Two equal parts form the sides of a forklift's fork carriage, and each passes the fork load from the tilting fork frame to the mast rollers and the lift chains; 200 are wanted yearly. From the lower roller's centre, the upper roller is 480 mm above, both on 40 mm spigots, with the middle of their treads 20 mm outside the plate; a 65 mm bush for the tilt pivot is 127 mm forward and 415 up, a 25 mm cylinder pin 25 back and 72 up, and two crossbars butt on the inner face with their fronts 91 forward, from 155 to 225 and 460 to 530 up. The lift chains' yoke, a 20 mm plate, butts there too, from 25 to 91 forward and 135 to 155 up, and carries the weight. A 60 mm tilt shaft crosses in front of the foot, 72 up, and its back swings to 85 forward. At worst the pivot pulls 18 kN forward and 9 kN down, the pin pushes 18 kN back and each roller bears 14 kN, and mast ties pass 55 mm behind the roller line.

The loads act in one plane or close to it, so a flat plate does the job: 20 mm S355, laser-cut, with the bush and pin holes finished to size. The thickness also gives the pivot bush its 20 mm length.

The top reaches forward in a nose round the pivot bush, with 9.5 mm of metal ahead of it, and the foot spreads back to take the cylinder pin. The rear edge stops 51 mm behind the roller line, 4 mm short of the mast ties.

Between head and foot the plate is waisted to 76 mm. The pivot's pull and the upper roller's push nearly cancel there, leaving about 0.65 kN·m. The section modulus is 20 × 76² / 6 = 19,300 mm³, so bending stays near 34 MPa. The rollers run 30 mm outside the plate's middle, which twists the waist by up to 14 × 30 = 420 N·m and adds about 50 MPa of shear. Together that makes some 93 MPa, against a yield of 345 MPa. Three 6.6 mm tooling holes lie one above another; they are drilled, being too small to laser-cut in 20 mm plate.

The part in CadQuery (millimetres):

```python
"""Carriage cheek, seen from the side: x points back and y up, and the lower roller's centre lies at (455, 140)."""

import cadquery as cq

CLEAR = {3: 3.4, 4: 4.5, 5: 5.5, 6: 6.6, 8: 9, 10: 11, 12: 13.5, 16: 17.5}  # ISO 273 clearance holes
RAIL_D = 140
PIN_D = 25
MAST_X = 465
STAGE_STEP = 5
MIDDLE_X = MAST_X - STAGE_STEP
INNER_X = MIDDLE_X - STAGE_STEP
INNER_BACK = INNER_X + RAIL_D / 2
STUB_D = 40
INNER_TIE_T = 15
INNER_TIE_X = INNER_BACK - INNER_TIE_T
SHAFT_X = 328
SHAFTS_Z = (212, 555)
BUSH_OD = 65
EYE_R = 42
CARRIAGE_T = 20
CARRIAGE_ROLLERS_Z = (140, 620)
TOOLING_HOLES = [(410, z) for z in (230, 400, 540)]
CROSS_X = 364
CROSS_H = 70
CROSS_Z = (295, 600)
YOKE_Z = 275
TILT_PIN_X = 480


def outline(*corners):
    """A face through corners (x, y), rounded where a radius follows."""
    points = [c[:2] for c in corners]
    face = cq.Sketch().polygon(points + points[:1])
    for c in corners:
        if len(c) > 2:
            face = face.vertices(cq.selectors.NearestToPointSelector((c[0], c[1], 0))).fillet(c[2]).reset()
    return face


low, high, back, top, nose = *SHAFTS_Z, INNER_TIE_X - 4, CROSS_Z[1] + CROSS_H, SHAFT_X - EYE_R
profile = outline(
    (400, 95, 15), (back, 95, 15), (back, low + 40, 20), (440, 330, 60), (440, 520, 60), (back - 6, 575, 30),
    (back - 6, top, 25), (CROSS_X, top, 10), (CROSS_X, high + EYE_R, 10),
    (nose, high + EYE_R, 35), (nose, high - 40, 30), (CROSS_X - 22, high - EYE_R, 20), (CROSS_X, high - 75, 20),
    (CROSS_X, YOKE_Z - 3), (CROSS_X + 12, YOKE_Z - 20), (CROSS_X + 12, 130, 20),
)

result = (
    cq.Workplane("XY")
    .placeSketch(profile)
    .extrude(CARRIAGE_T)
    .pushPoints([(INNER_X, z) for z in CARRIAGE_ROLLERS_Z])
    .circle(STUB_D / 2)
    .cutThruAll()
    .pushPoints([(SHAFT_X, high)])
    .circle(BUSH_OD / 2)
    .cutThruAll()
    .pushPoints([(TILT_PIN_X, low)])
    .circle(PIN_D / 2)
    .cutThruAll()
    .pushPoints(TOOLING_HOLES)
    .circle(CLEAR[6] / 2)
    .cutThruAll()
)
```
